Between a motor driver chip and its aluminium heat sink, something must carry up to 7 W across a gap that is 0.4 mm once the chip is screwed down. The chip's metal back is 15.7 mm wide and 29.3 mm long. Two M3 screws hold it, on its long centre line and 25.6 mm apart, and they pass through notches in its ends into the sink. The filler must stay in place by itself while the chip is lowered onto it. Ten are needed a year.

Filled silicone sheet suits this gap: it is soft, slightly tacky and simply cut with a knife. Grease would not reliably fill 0.4 mm.

I choose 0.5 mm sheet, so the two screws squeeze it by a fifth and press out the air. The length is 22 mm. The screw shanks leave 22.6 mm between them, so the pad fits with 0.3 mm at each end and needs no holes. The width is 17 mm, 0.65 mm beyond the chip on each side, so a slightly crooked pad still covers the metal.

The working area is 15.7 x 22 = 345 mm². If the sheet conducts 3 W/(m K), the drop is 7 x 0.0004 / (3 x 0.000345) = 2.7 K, small beside the sink's own rise.

CAD program (CadQuery, mm):

```python
"""Thermal pad."""

import cadquery as cq

THERMAL_W = 17
THERMAL_L = 22
THERMAL_T = 0.5

pad = cq.Workplane("XY").box(
    THERMAL_W, THERMAL_L, THERMAL_T, centered=(True, True, False)
)

result = pad
```
